Cables run through the middle of a robot joint, inside a motor shaft that spins at 3,030 rpm. A tube that turns with the output, at 30 rpm, keeps them apart. Sizes in millimetres, z forward from the tube's rear end.
- Output flange: blind seat 14.5 bore, z 74.5 to 82, then a 12 bore. It is the tube's only fixing.
- Bearing, bore 15, slides on at z 69.8 to 73.8, with a spring washer in front of it.
- Lip seal for 15 at z 64 to 67, turning with the motor shaft. The tube's rear end is pushed through it at assembly.
- Motor shaft: bore 16 from z 14 to 38, wider in front.
- Encoder ring carrier: bore 15, slides over the rear end, stops on the end face, and is held by an M2.5 set screw at z 3.5.
- Cable bundle: 10 across.
- 1,500 a year, greased at the front, dry at the rear.

The seal's lip runs on this tube at π x 0.015 x 3,000 / 60 = 2.4 m/s, so aluminium would wear. I use 42CrMo4 precision tube, turned half from each end in a collet. The seal's track is induction hardened, then the long diameter and the flange's seat are ground in one holding, and the tube is blackened.

The long diameter is 14.98 mm, so bearing and carrier slide on, and 0.51 mm stays free all round in the motor shaft. A 12 mm bore passes the bundle and leaves a wall of 1.49 mm.

The front 7.5 mm is ground to 14.55 mm for a press of 0.05 mm in the flange. It goes in until its end meets the floor of the seat, and that also sets the place of the encoder ring at the other end.

The set screw gets a flat, with 1 mm of wall under it. Its flanks slope, so the seal's lip rides over it.

The part in CadQuery (millimetres):

```python
"""Output tube. Its own z runs forward from its rear end; the Z_ sizes count from the joint's rear face, 5 behind that end."""

import cadquery as cq

COVER_L = 10.5
Z_MIDDLE = COVER_L
LEAD = 0.3
RIM = 0.5
PRESS = 0.05
THIN_BEARING = (15, 21, 4)  # 6702
WASHER_H = 0.7
MIDDLE_RECESS = 1.6
Z_BASE = Z_MIDDLE + MIDDLE_RECESS  # the face that carries the boards
Z_CAM = 74
CAM_SEAT = 0.8
Z_CAM_BEARING = Z_CAM + CAM_SEAT
FLAT_DEPTH, FLAT_W = 0.5, 3  # under the set screw
TRACK_T = 1
READ_GAP = 0.5
CHIP_SIZE = (5, 5, 0.9)
Z_TRACK = Z_BASE + CHIP_SIZE[2] + READ_GAP
Z_CARRIER = Z_TRACK + TRACK_T  # the carrier's face that the encoder ring lies on; SLEEVE_SET_AT counts from it
BORE_D, TUBE_D, Z_TUBE = 12, THIN_BEARING[0] - 0.02, 5
SLEEVE_SET_AT = -6
TUBE_PRESS_D, TUBE_PRESS_L = 14.5, 7.5
Z_FLANGE_HUB = Z_CAM_BEARING + THIN_BEARING[2] + WASHER_H
TUBE_SHOULDER = Z_FLANGE_HUB - Z_TUBE


def flat_at(d, z, angle=0):
    """A set screw's flat across a shaft; its flanks slope, so that a seal's lip rides over them."""
    r, half = d / 2 - FLAT_DEPTH, FLAT_W / 2
    return (
        cq.Workplane("XZ")
        .polyline([(r, z - half), (r + 1, z - half - 1), (r + 1, z + half + 1), (r, z + half)])
        .close()
        .extrude(d / 2, both=True)
        .rotate((0, 0, 0), (0, 0, 1), angle)
    )


tube = (
    cq.Workplane("XY")
    .circle(TUBE_D / 2)
    .extrude(TUBE_SHOULDER)
    .faces(">Z")
    .workplane()
    .circle((TUBE_PRESS_D + PRESS) / 2)
    .extrude(TUBE_PRESS_L)
)
tube = tube.faces("<Z").edges().chamfer(RIM)
tube = tube.faces(">Z").edges().chamfer(LEAD)
tube = tube.faces(">Z").workplane().hole(BORE_D)
tube = tube.edges(cq.selectors.RadiusNthSelector(0)).chamfer(LEAD)  # both ends of the bore
tube = tube.cut(flat_at(THIN_BEARING[0], Z_CARRIER + SLEEVE_SET_AT - Z_TUBE))

result = tube
```
